- Holds the lower touchdown bearings under a pump's column and carries the axial magnets.
- Datum: the column's foot, 121 mm outside, 96 mm bore, with four M5 threads on a 110 mm circle from 22.5°. The stack in the bore ends 4 mm higher.
- Bearings: a pair, together 47 mm outside and 24 mm high, top face level with the foot.
- Axial magnets: 96 mm across, back face at 24 mm below the foot, bore 41 mm. Four M4 screws on 88 mm, from 0°, reach 11.7 mm above that face.
- Loads: the 11 kg rotor dropping at speed; 300 N of magnet pull.
- Leads already hang from the stack every 45°, at 42 to 46 mm radius, with one cable at 34 mm, at 225°. They are gathered outside the housing on four M3 saddles, 8 mm high.
- Everything must later pass a 124 mm bore.
- Vacuum. 300 pumps a year, one each.

The leads hang down before this part goes on. Closed holes would mean threading every one, so eight notches 10 mm wide are open to the outside. The one at 225° runs deeper, for the inner cable.

It is turned from aluminium 6061, with two flanges on a 63 mm neck. The upper flange, 121 mm, seats on the column. A 3 mm spigot centres it and stays 1 mm clear of the stack. Inside, a lip covers 3 mm of the upper bearing's outer ring. The magnet closes the 47 mm bore from below.

The lower flange is 100 mm across, so the M5 heads stand 0.75 mm outside it and a key reaches them. The groove between the flanges lets the leads turn outward. M4 threads run through its full 11 mm, nearly three diameters in aluminium, and a 2 mm rim centres the magnet.

Four flats at 49.5 mm radius carry the saddles. These end at 57.5 mm, inside the 62 mm radius of the bore.

The leads bend over the notches' edges and the lower flange's upper edge, which would cut the insulation if they were sharp. The notches are rounded to 0.5 mm at both ends. The deepest one ends at 32.5 mm radius. A 64 mm neck would leave 0.5 mm of flange beside it, and the round would take it all, so the neck is 63 mm. The lower flange's edge is rounded to 1 mm, because the saddles' flats cut 0.5 mm into it and would leave a 0.5 mm round sharp there.

The part in FreeCAD (millimetres):

```python
"""Bearing housing."""

import FreeCAD as App
import Part
from FreeCAD import Vector
import math


class Metric:
    def __init__(self, pitch, core, clear, head, key):
        self.pitch, self.core, self.clear, self.head, self.key = pitch, core, clear, head, key


class Screws:
    def __init__(self, m, circle, count, start, depth):
        self.m, self.circle, self.count, self.start, self.depth = m, circle, count, start, depth


METRIC = {3: Metric(0.5, 2.5, 3.4, 5.5, 2.5), 4: Metric(0.7, 3.3, 4.5, 7, 3), 5: Metric(0.8, 4.2, 5.5, 8.5, 4),
          6: Metric(1, 5, 6.6, 10, 5), 8: Metric(1.25, 6.8, 9, 13, 6), 10: Metric(1.5, 8.5, 11, 16, 8),
          12: Metric(1.75, 10.2, 13, 18, 10)}
HOUSING_SCREWS = Screws(5, 110, 4, 22.5, 12)
POT_SCREWS = Screws(4, 88, 4, 0, 11)
MOUNT_SCREW = Screws(3, 142, 1, 266, 7)  # only its thread and depth are used here, for the saddles
EDGE, SLIP = 0.5, 0.05  # chamfer; the rim's play a side round the magnet
NOTCH_ROUND, FLANGE_ROUND = 0.5, 1  # where the leads bend; the saddles' flats cut 0.5 into the flange's round
RUN_OUT = 0.7  # the chamfers on which the notches' rounds end, a little wider than these
COLUMN_TOP = 323
COLUMN_FOOT_D = 121
UPPER_BEARING, LOWER_BEARING, LIP_T, LIP_W = (50, 80, 16), (25, 47, 12), 3, 3
CORE_D = 96
CORE_H = 25
SENSOR_H = 20
DISTANCE_H = 20
MOTOR_H = 40
WAYS = Screws(5, 84, 4, 45, 0)  # four ways for the leads, down through the stack
MOTOR_WAY, HALL_R = 225, 34  # the phases have this way to themselves; the Hall cable has a hole further in
NOTCH_W = 10  # the bearing housing goes on past the leads, which lie in open notches
NOTCHES = {angle: HALL_R + 3.5 if angle == MOTOR_WAY else WAYS.circle / 2 + 1 for angle in range(0, 360, 45)}  # their ends' centres
MOUNT = (9, 13, 8)
MOUNT_FLAT, MOUNT_ANGLES, MOUNT_H = 49.5, (100, 10, 280, 190), 5  # on the bearing housing, clear of its screws
PILOT_H, PILOT_D = 2, 100  # the steps that centre the axial magnets
HOUSING_FLANGE_T, HOUSING_NECK_D, HOUSING_GAP = 6, 63, 1  # it seats on the column, clear of the stack within
UPPER_BEARING_Z = COLUMN_TOP - UPPER_BEARING[2]
UPPER_CORE_Z = UPPER_BEARING_Z - SENSOR_H - CORE_H
MOTOR_Z = UPPER_CORE_Z - DISTANCE_H - MOTOR_H
LOWER_CORE_Z = MOTOR_Z - DISTANCE_H - CORE_H
HOUSING_Z = LOWER_CORE_Z - SENSOR_H - HOUSING_GAP - LIP_T
POT_Z = HOUSING_Z - 2 * LOWER_BEARING[2]


def polar(r, angle, z=0):
    return Vector(r * math.cos(math.radians(angle)), r * math.sin(math.radians(angle)), z)


def spots(screws, z):
    return [polar(screws.circle / 2, screws.start + k * 360 / screws.count, z) for k in range(screws.count)]


def wall(r, angle, z):
    """A place on a round wall: z points outward, y up."""
    turn = App.Rotation(polar(1, angle + 90), Vector(0, 0, 1), polar(1, angle), "ZXY")
    return App.Placement(polar(r, angle, z), turn)


def outline(*corners):
    """Half a turned section, from corners (r, z) or (r, z, chamfer)."""
    points = []
    for before, (r, z, *size), after in zip(corners[-1:] + corners, corners, corners[1:] + corners):
        shares = [(to, size[0] / math.dist(to[:2], (r, z))) for to in (before, after) if size]
        points += [(r + (to[0] - r) * s, z + (to[1] - z) * s) for to, s in shares] or [(r, z)]
    return points


def turned(points):
    corners = [Vector(r, 0, z) for r, z in points]
    section = Part.Face(Part.makePolygon(corners + corners[:1]))
    return section.revolve(Vector(0, 0, 0), Vector(0, 0, 1), 360)


def drilled(d, depth):
    """What a 118 degree drill takes away."""
    return turned([(0, 0), (0, -depth - 0.3 * d), (d / 2, -depth), (d / 2, 0)])


def notch(r, angle, width, z0, z1):
    """A way for leads along the axis, open outward from its round end at r."""
    w, out = width / 2, r + CORE_D / 2
    end = Part.Arc(Vector(r, w, z0), Vector(r - w, 0, z0), Vector(r, -w, z0)).toShape()
    sides = Part.makePolygon([Vector(r, -w, z0), Vector(out, -w, z0), Vector(out, w, z0), Vector(r, w, z0)])
    way = Part.Face(Part.Wire([end] + sides.Edges)).extrude(Vector(0, 0, z1 - z0))
    return way.rotated(Vector(0, 0, 0), Vector(0, 0, 1), angle)


HOUSING_H = HOUSING_Z - POT_Z
HOUSING = outline((LOWER_BEARING[1] / 2, -HOUSING_H, EDGE), (CORE_D / 2 + SLIP, -HOUSING_H),
                  (CORE_D / 2 + SLIP, -HOUSING_H - PILOT_H), (PILOT_D / 2, -HOUSING_H - PILOT_H, EDGE),
                  (PILOT_D / 2, POT_SCREWS.depth - HOUSING_H), (HOUSING_NECK_D / 2, POT_SCREWS.depth - HOUSING_H),
                  (HOUSING_NECK_D / 2, -HOUSING_FLANGE_T), (COLUMN_FOOT_D / 2, -HOUSING_FLANGE_T, RUN_OUT),
                  (COLUMN_FOOT_D / 2, 0, EDGE), (CORE_D / 2 - 0.01, 0), (CORE_D / 2 - 0.01, LIP_T, RUN_OUT),
                  (LOWER_BEARING[1] / 2 - LIP_W, LIP_T), (LOWER_BEARING[1] / 2 - LIP_W, 0), (LOWER_BEARING[1] / 2, 0))
MOUNT_PLACES = [wall(MOUNT_FLAT, angle, MOUNT_H - HOUSING_H) for angle in MOUNT_ANGLES]

housing = turned(HOUSING)
for spot in spots(HOUSING_SCREWS, -HOUSING_H):
    housing = housing.cut(Part.makeCylinder(METRIC[HOUSING_SCREWS.m].clear / 2, HOUSING_H + LIP_T, spot))
for angle, r in NOTCHES.items():
    housing = housing.cut(notch(r, angle, NOTCH_W, -HOUSING_FLANGE_T, LIP_T))
for r, z, size in ((NOTCH_W / 2, -HOUSING_FLANGE_T, NOTCH_ROUND), (NOTCH_W / 2, LIP_T, NOTCH_ROUND),
                   (PILOT_D / 2, POT_SCREWS.depth - HOUSING_H, FLANGE_ROUND)):
    arcs = [edge for edge in housing.Edges if hasattr(edge.Curve, "Radius")
            and abs(edge.Curve.Radius - r) + abs(edge.Vertexes[0].Z - z) < 0.001]
    housing = housing.makeFillet(size, arcs)  # from a notch's end the round runs on along its straight sides
for spot in spots(POT_SCREWS, -HOUSING_H - 1):
    housing = housing.cut(Part.makeCylinder(POT_SCREWS.m / 2, POT_SCREWS.depth + 2, spot))

flat = Part.makeBox(2 * MOUNT[0], MOUNT[1] + 3, MOUNT[2], Vector(-MOUNT[0], -(MOUNT[1] + 3) / 2, 0))
for place in MOUNT_PLACES:
    housing = housing.cut(flat.transformed(place.toMatrix()))

thread = METRIC[MOUNT_SCREW.m]
core = drilled(thread.core, MOUNT_SCREW.depth + 3 * thread.pitch)
tapped = Part.makeCylinder(MOUNT_SCREW.m / 2, MOUNT_SCREW.depth, Vector(0, 0, -MOUNT_SCREW.depth))
for place in MOUNT_PLACES:
    housing = housing.cut(core.transformed(place.toMatrix()))
    housing = housing.cut(tapped.transformed(place.toMatrix()))

result = housing.removeSplitter()
Part.show(result)
```
